- Running surface between a motor's rotor and its vibrating stator; it both drives and holds the load.
- Rotor: aluminium rim, flat underside from 54 to 59 mm across.
- Stator: dry phosphor bronze teeth, tops from 51 to 59.4 mm across, cut by 54 slots of 1 mm.
- Up to 0.4 mm of height is free between rim and teeth.
- Pressed on with 175 N. It must hold 0.9 N m without power, and slides at up to 0.44 m/s.
- Target life is 1,000 hours of intermittent running, indoors and free of oil.
- One per motor, 1,000 motors a year.

Friction comes first. At a mean radius of 28.25 mm, 0.9 N m under 175 N takes a coefficient of 0.18. Filled PTFE, at 0.1 to 0.2, may slip. Fine-weave phenolic laminate with graphite should give 0.25 or more on dry bronze; that and its wear are still to be tested.

The ring covers the whole rim, 54 to 59 mm, which keeps the pressure, averaged over its whole area, at 175 N / 444 mm² = 0.39 MPa.

It is only 0.2 mm thick. A loose ring that thin cannot be machined flat, so it is cut oversize from thicker sheet and bonded to the rim. There it is trimmed to both diameters, faced, and lapped. The running face then follows the rotor that carries it, and errors in the sheet or the glue line disappear.

CAD program (CadQuery, mm):

```python
"""Friction lining."""

import cadquery as cq

ROTOR_D = 59
RIM_BORE = 54
LINING_T = 0.2  # as faced and lapped on the rotor

lining = (
    cq.Workplane("XY")
    .circle(ROTOR_D / 2)
    .circle(RIM_BORE / 2)
    .extrude(LINING_T)
)

result = lining
```
